This lid closes a wiper motor's gearbox and brings in the current. Datum: the wheel's axis (x, y) and the lid's underside; the motor lies along x at y = 31 mm.

- Housing rim: a 30 mm radius about the wheel, joined to a box from y = 5 to 57 mm and out to x = 54 mm. A foam gasket is squeezed to 1.7 mm. Seven barbs, 4 mm wide and 2.45 mm proud, have their catching faces 15.7 mm down. Two stand on the −x side at y = 9 and 17 mm, two on the round, 17° from the x axis towards −y, one on the box's −y side at x = 46 mm, and two on its +y side at x = 1 and 46 mm.
- Brush gear rises 11.9 mm into the lid beyond x = 31 mm. It has a 4 mm slot, centred at x = 40, y = 36 mm, to line the lid up. Its three contact forks, at x = 35 mm, grip the pin tails at y = 34.5, 39.5 and 49.5 mm as the lid closes.
- Harness plug at the −x side, centred on y = 42 mm: four flat pins 5 mm apart, 4.6 mm up, with tails reaching x = 37.5 mm.
- Two 4 mm wide switch fingers at y = 13 and 19.5 mm, rooted at x = −25 mm.
- A 6 mm vent membrane.
- Splash, salt, −30 to +80 °C. 100,000 a year.

Lid, connector, wire carrier and clips make one moulding in PA6-GF30, which insulates the pins and is springy enough for snaps. The basic wall is 2 mm, with ribs and a raised band 0.8 mm higher.

Seven loops, 9 mm wide and 2 mm thick, snap under the barbs and hold the gasket squeezed without screws. A 3 mm skirt surrounds the rim, except at the motor's end. A hump 14 mm high clears the brush gear, and lower boxes cover the conductors.

The connector's shroud is 25 × 10 mm and 17 mm long. It is cored by one slide along −x, and a rib off centre refuses a plug that is upside down.

A flat dowel, 4 × 1.5 mm, reaches 3.2 mm below the underside. Its 25° nose finds the brush gear's slot, and its draft gives the play. Three pegs staked between the tails hold all four, and leave their long ends free to follow their contacts. Two pegs hold each finger on a 1.5 mm pad. The membrane sits under a small chimney.

CAD program (FreeCAD, mm):

```python
"""Cover."""

from math import radians, sqrt, tan
import FreeCAD as App
import Part
from FreeCAD import Vector

CASE_R = 30
CASE_END = 54
CASE_HALF = 26
CASE_WALL = 2.7
CASE_RIM = 14
BEARING_X = 24
BEARING_WIDTH = 7
LOCK_T = 1.5
LUG_T = 2.7
WORM_Y = 31
STAKE_D, STAKE_HEAD_D, STAKE_HEAD = 2.4, 3.8, 0.8
LEAD_IN = 25  # degrees a side, on the dowel's nose
HOLDER_T = 2.5
GUIDE_AT, GUIDE_FOOT, GUIDE_WIDTH, GUIDE_T, GUIDE_NOSE = 5, 12.5, 4, 1.5, 3  # a flat dowel of the cover between two cheeks; its draft gives the play
POCKET_TOP = 7
COVER_WALL, COVER_LIP, COVER_SKIRT, RELIEF = 2, 1.5, 3, 0.8
GASKET_GAP = 1.7
HUMP_X, HUMP_TOP, HUMP_R, BOX_TOP = 28.5, 14, 9, 10
ROOMS = ((-30.5, -3, 30, 55.5, 8), (-9, 11.5, 17.5, 55.5, BOX_TOP), (-17, 0, 17.5, 36, BOX_TOP), (5, 20, 30.5, 55.5, 8), (14, 34, 30.5, 55.5, 7.2))  # x, x, y, y, top
PADS = ((10, 17.5, 17.5, 24.5, 4.5), (21, 30, 17, 31, 4.5), (18, 27, 4.5, 8.5, 4.5))
FINS = ((-31, -8, 48.3, BOX_TOP), (-31, -8, 42.5, BOX_TOP), (-31, -18, 35, 9), (11, 27, 30.5, 9.5), (19, 30, 46, 9), (19, 30, 52, 9))  # x, x, y, top
PIPS = ((27, 31, 4, 15), (20.5, 40, 3.5, 9.5), (36.5, 10, 3, 13.5), (47.5, 10, 3, 13.5), (36.5, 52, 3, 13.5), (47.5, 52, 3, 13.5))  # x, y, diameter, top
VENT_AT, VENT_D, VENT_BORE, VENT_TOP = (7, 18), 7, 3.6, 13
CENTRE_R, BAND_R, CHORD_Y, DISC_AT, DISC_D = 10, 27, -16, (-21.5, 5), 6
SPOKE_ANGLES = (0, 90, 180, 243, 297)
LOOP_WIDTH, LOOP_WINDOW, LOOP_T, LOOP_BAR, LOOP_GAP = 9, 5, 2, 3.5, 1.5
CLIP_YS, CLIP_ANGLE, CLIP_XS = (9, 17), 17, (1, 46)
PLUG_Y, SHROUD_WIDTH, SHROUD_HEIGHT, SHROUD_LENGTH, SHROUD_WALL, LATCH_X = 42, 25, 10, 17, 1.5, -40.5
PLUG_KEY_Y, PLUG_KEY = 47, 1.4  # a rib off centre stops a plug that is upside down
PIN_PITCH = 5
BLADE_T = 0.8
TAIL_WIDTH = 2
TAIL_PEG_X, TAIL_PEG_D, TAIL_HEAD_D = 12, 2.9, 4.6  # pegs staked over the tails, whose long free ends follow the forks sideways
FINGER_T = 0.3
FINGER_WIDTH = 4
FINGER_ROOT = 11
FINGER_X, FINGER_YS, FINGER_PEGS, FINGER_PAD = -25, (13, 19.5), (2.5, 7), 1.5
LOCK_X = BEARING_X + BEARING_WIDTH
HOLDER_X = LOCK_X + LOCK_T + LUG_T + 0.1
COVER_Z, SHROUD_X = CASE_RIM + GASKET_GAP, -CASE_R - COVER_LIP
PIN_YS = [PLUG_Y + (k - 1.5) * PIN_PITCH for k in range(4)]  # slow, fast, park, earth
PIN_Z = (SHROUD_HEIGHT - BLADE_T) / 2
Z_AXIS = Vector(0, 0, 1)


def place(x, y, angle):
    return App.Placement(Vector(x, y, 0), App.Rotation(Z_AXIS, angle))


CLIPS = [place(-CASE_R, y, 180) for y in CLIP_YS]
CLIPS += [place(0, 0, angle) * place(CASE_R, 0, 0) for angle in (180 + CLIP_ANGLE, -CLIP_ANGLE)]
CLIPS += [place(CLIP_XS[1], WORM_Y - CASE_HALF, -90)]
CLIPS += [place(x, WORM_Y + CASE_HALF, 90) for x in CLIP_XS]
YZ = App.Placement(Vector(0, 0, 0), App.Rotation(Vector(1, 1, 1), 120))  # x to y, y to z, z to x


def oblong(x0, x1, y0, y1, radius, z):
    if not radius:
        return Part.makePolygon([Vector(x, y, z) for x, y in ((x0, y0), (x1, y0), (x1, y1), (x0, y1), (x0, y0))])
    corners = (
        (x0 + radius, y0 + radius, 180),
        (x1 - radius, y0 + radius, 270),
        (x1 - radius, y1 - radius, 0),
        (x0 + radius, y1 - radius, 90),
    )
    arcs = [Part.makeCircle(radius, Vector(x, y, z), Z_AXIS, angle, angle + 90) for x, y, angle in corners]
    edges = []
    for arc, following in zip(arcs, arcs[1:] + arcs[:1]):
        edges += [arc, Part.makeLine(arc.Vertexes[-1].Point, following.Vertexes[0].Point)]
    return Part.Wire(edges)


def edges_at(shape, z):
    return [edge for edge in shape.Edges if edge.BoundBox.ZMin > z - 0.01]


def raised(box, start, end, taper=0, on=App.Placement(), radius=0, edge=0):
    """Extrudes an oblong from one height over a plane to another. It narrows by its taper, and its far edge may be rounded."""
    x0, x1, y0, y1 = box
    near = oblong(x0, x1, y0, y1, radius, start)
    if taper:
        inset = abs(end - start) * tan(radians(taper))
        far = oblong(x0 + inset, x1 - inset, y0 + inset, y1 - inset, radius and radius - inset, end)
        prism = Part.makeLoft([near, far], True, True)
    else:
        prism = Part.Face(near).extrude(Vector(0, 0, end - start))
    if edge:
        prism = prism.makeFillet(edge, edges_at(prism, end))
    prism.Placement = on
    return prism


def peg(diameter, at, start, end, taper=0, edge=0):
    """The same for a circle."""
    height, r = abs(end - start), diameter / 2
    foot, way = Vector(at[0], at[1], start), Vector(0, 0, 1 if end > start else -1)
    if taper:
        shank = Part.makeCone(r, r - height * tan(radians(taper)), height, foot, way)
    else:
        shank = Part.makeCylinder(r, height, foot, way)
    if edge:
        shank = shank.makeFillet(edge, edges_at(shank, end))
    return shank


def rivet(shank_d, head_d, height, formed, start, at):
    """The end of a shank: upset to a head, or still straight with the same volume."""
    if formed:
        return peg(head_d, at, start, start - height)
    return peg(shank_d, at, start, start - height * (head_d / shank_d) ** 2)


def bend(a, b, centre):
    middle = (a - centre) + (b - centre)
    middle.normalize()
    return Part.Arc(a, centre + middle * (a - centre).Length, b)


def case_outline(grow, end):
    r, low, high = CASE_R + grow, WORM_Y - CASE_HALF - grow, WORM_Y + CASE_HALF + grow
    corner, blend = 5 + grow, 2.5 - grow
    # centre of the blend between the round case and the straight side
    x, y = sqrt((r + blend) ** 2 - (low - blend) ** 2), low - blend
    k = r / (r + blend)
    p = [
        Vector(-r, 0, 0),
        Vector(x * k, y * k, 0),
        Vector(x, low, 0),
        Vector(end - 2, low, 0),
        Vector(end, low + 2, 0),
        Vector(end, high - 2, 0),
        Vector(end - 2, high, 0),
        Vector(-r + corner, high, 0),
        Vector(-r, high - corner, 0),
    ]
    curves = [
        Part.Arc(p[0], Vector(0, -r, 0), p[1]),
        bend(p[1], p[2], Vector(x, y, 0)),
        Part.LineSegment(p[2], p[3]),
        bend(p[3], p[4], Vector(end - 2, low + 2, 0)),
        Part.LineSegment(p[4], p[5]),
        bend(p[5], p[6], Vector(end - 2, high - 2, 0)),
        Part.LineSegment(p[6], p[7]),
        bend(p[7], p[8], Vector(-r + corner, high - corner, 0)),
        Part.LineSegment(p[8], p[0]),
    ]
    return Part.Face(Part.Wire([curve.toShape() for curve in curves]))


def half_ring(outer, inner):
    curves = [
        Part.Arc(Vector(-outer, 0, 0), Vector(0, -outer, 0), Vector(outer, 0, 0)),
        Part.LineSegment(Vector(outer, 0, 0), Vector(inner, 0, 0)),
        Part.Arc(Vector(inner, 0, 0), Vector(0, -inner, 0), Vector(-inner, 0, 0)),
        Part.LineSegment(Vector(-inner, 0, 0), Vector(-outer, 0, 0)),
    ]
    return Part.Face(Part.Wire([curve.toShape() for curve in curves]))


def polygon(points):
    return Part.Face(Part.makePolygon(points + points[:1]))


def shroud_section(grow=0):
    return PLUG_Y - SHROUD_WIDTH / 2 - grow, PLUG_Y + SHROUD_WIDTH / 2 + grow, -grow, SHROUD_HEIGHT + grow


def hump(inset):
    half, top = CASE_HALF - inset, HUMP_TOP - min(inset, COVER_WALL)
    body = raised((HUMP_X + min(inset, COVER_WALL), CASE_END - 0.3 - inset, WORM_Y - half, WORM_Y + half), 0, top, 1.5)
    return body.makeFillet(HUMP_R - inset, [edge for edge in edges_at(body, top) if edge.BoundBox.YLength < 0.01])


staked = True

top, end = COVER_WALL + RELIEF, CASE_END - 0.3
cover = case_outline(COVER_LIP, end).extrude(Vector(0, 0, COVER_SKIRT + COVER_WALL))
cover.translate(Vector(0, 0, -COVER_SKIRT))
cover = cover.cut(case_outline(0.2, end + 3).extrude(Vector(0, 0, -COVER_SKIRT)))
lip = half_ring(CASE_R - CASE_WALL - 0.3, CASE_R - CASE_WALL - 1.6)
cover = cover.fuse(lip.extrude(Vector(0, 0, -COVER_SKIRT)))  # the gasket lies between skirt and lip

# rim band, centre disc and ribs over the wheel
relief = half_ring(CASE_R + COVER_LIP, BAND_R).extrude(Vector(0, 0, top))
for angle in SPOKE_ANGLES:
    relief = relief.fuse(raised((0, BAND_R + 1, -0.6, 0.6), 0, top, on=place(0, 0, angle)))
chord = sqrt((BAND_R + 1) ** 2 - CHORD_Y ** 2)
relief = relief.fuse(raised((-chord, chord, CHORD_Y - 0.6, CHORD_Y + 0.6), 0, top))
relief = relief.fuse(peg(2 * CENTRE_R, (0, 0), 0, top)).fuse(peg(DISC_D, DISC_AT, 0, top))
for points in (
    [(SHROUD_X, 0), (-BAND_R, 0), (-22.5, 2), (-22.5, 8), (-16.5, 18), (-16.5, 31), (SHROUD_X, 31)],
    [(9, 0), (HUMP_X + 1, 0), (HUMP_X + 1, 12.5), (18.5, 12.5), (12, 9), (12, 4), (9, 4)],
):
    relief = relief.fuse(polygon([Vector(x, y, 0) for x, y in points]).extrude(Vector(0, 0, top)))
cover = cover.fuse(relief.removeSplitter()).removeSplitter()

# rooms for the conductors, the suppressors and the brushes
for *box, height in ROOMS + PADS:
    cover = cover.fuse(raised(box, 0, height, 1.5, radius=1.2, edge=0.6))
cover = cover.fuse(hump(0)).removeSplitter()
for x0, x1, y, height in FINS:
    cover = cover.fuse(raised((x0, x1, y - 0.8, y + 0.8), COVER_WALL, height, 1))
for x, y, diameter, height in PIPS:
    cover = cover.fuse(peg(diameter, (x, y), COVER_WALL, height, 1, edge=0.5))
cover = cover.cut(peg(1.8, PIPS[0][:2], PIPS[0][3], PIPS[0][3] - 3, 1))
cover = cover.fuse(peg(VENT_D, VENT_AT, COVER_WALL, VENT_TOP, 1))

# connector shroud, with the barb for the plug's latch and the key
cover = cover.fuse(raised(shroud_section(), SHROUD_X - SHROUD_LENGTH, SHROUD_X + 2, on=YZ, radius=3))
barb = polygon(
    [
        Vector(x, PLUG_Y - 2, SHROUD_HEIGHT + z)
        for x, z in ((LATCH_X, 0), (LATCH_X, 0.8), (LATCH_X - 1, 0.8), (LATCH_X - 4, 0))
    ]
).extrude(Vector(0, 4, 0))
cover = cover.fuse(barb)
cover = cover.cut(
    raised(shroud_section(-SHROUD_WALL), SHROUD_X - SHROUD_LENGTH, SHROUD_X, 0.7, YZ, radius=3 - SHROUD_WALL)
)
plug_key = (PLUG_KEY_Y - PLUG_KEY / 2, PLUG_KEY_Y + PLUG_KEY / 2, 1, SHROUD_WALL + PLUG_KEY)
cover = cover.fuse(raised(plug_key, SHROUD_X, SHROUD_X - SHROUD_LENGTH, 0.6, YZ)).removeSplitter()
for x0, x1, y0, y1, height in ROOMS:
    cover = cover.cut(raised((x0 + 2.2, x1 - 2.2, y0 + 2.2, y1 - 2.2), 0, height - 1.8, 1.5, radius=0.5))
for x0, x1, y0, y1, height in PADS:
    cover = cover.cut(raised((x0 + 1.4, x1 - 2.5, y0 + 1.4, y1 - 1.4), 0, height - 1.8))
cover = cover.cut(hump(2.4)).removeSplitter()
cover = cover.fuse(peg(VENT_D - 0.3, VENT_AT, BOX_TOP - 1.5, 0, 1))  # the membrane's seat
cover = cover.cut(peg(VENT_BORE, VENT_AT, VENT_TOP, 0, 2))
for y in PIN_YS:
    pin_slot = (y - TAIL_WIDTH / 2, y + TAIL_WIDTH / 2, PIN_Z, PIN_Z + BLADE_T)
    cover = cover.cut(raised(pin_slot, SHROUD_X, SHROUD_X + 5, on=YZ))
backing = (TAIL_PEG_X - 2, TAIL_PEG_X + 2, PIN_YS[0] - 1, PIN_YS[-1] + 1)
cover = cover.fuse(raised(backing, PIN_Z + BLADE_T, PIN_Z + BLADE_T + 1))  # backs the tails at their pegs
for y in PIN_YS[:-1]:
    at = (TAIL_PEG_X, y + PIN_PITCH / 2)
    cover = cover.fuse(peg(TAIL_PEG_D, at, PIN_Z + BLADE_T, PIN_Z))
    cover = cover.fuse(rivet(TAIL_PEG_D, TAIL_HEAD_D, STAKE_HEAD, staked, PIN_Z, at))

# the dowel lines the cover up with the brush holder before the tails reach the forks
dowel, tip = (HOLDER_X + (HOLDER_T + POCKET_TOP) / 2, WORM_Y + GUIDE_AT), GUIDE_FOOT - COVER_Z
x, y = dowel
cover = cover.fuse(
    raised((x - GUIDE_T / 2, x + GUIDE_T / 2, y - GUIDE_WIDTH / 2, y + GUIDE_WIDTH / 2), HUMP_TOP - COVER_WALL, tip, 0.5)
)
for side in (1, -1):
    corner = [
        Vector(x - GUIDE_T / 2, y + side * GUIDE_WIDTH / 2, tip + GUIDE_NOSE),
        Vector(x - GUIDE_T / 2, y + side * GUIDE_WIDTH / 2, tip),
        Vector(x - GUIDE_T / 2, y + side * (GUIDE_WIDTH / 2 - GUIDE_NOSE * tan(radians(LEAD_IN))), tip),
    ]
    cover = cover.cut(polygon(corner).extrude(Vector(GUIDE_T, 0, 0)))

# loops that snap over the housing's barbs
for clip in CLIPS:
    inner = LOOP_GAP
    cover = cover.fuse(raised((0.6, inner + LOOP_T, -LOOP_WIDTH / 2, LOOP_WIDTH / 2), 0, COVER_WALL, on=clip))
    cover = cover.fuse(raised((inner, inner + LOOP_T, -LOOP_WIDTH / 2, LOOP_WIDTH / 2), 0, -COVER_Z - LOOP_BAR, 0.6, clip))
    loop_window = (0.1, 6, -LOOP_WINDOW / 2 - 0.2, LOOP_WINDOW / 2 + 0.2)
    cover = cover.cut(raised(loop_window, COVER_WALL + RELIEF, -COVER_Z, 0.6, clip))

# pads and pegs for the park fingers
for y in FINGER_YS:
    pad = (FINGER_X, FINGER_X + FINGER_ROOT - 1, y - FINGER_WIDTH / 2, y + FINGER_WIDTH / 2)
    cover = cover.fuse(raised(pad, 0.5, -FINGER_PAD))
    for x in FINGER_PEGS:
        at = (FINGER_X + x, y)
        cover = cover.fuse(peg(STAKE_D, at, -FINGER_PAD, -FINGER_PAD - FINGER_T))
        cover = cover.fuse(rivet(STAKE_D, STAKE_HEAD_D, STAKE_HEAD, staked, -FINGER_PAD - FINGER_T, at))

result = cover.removeSplitter()
Part.show(result)
```
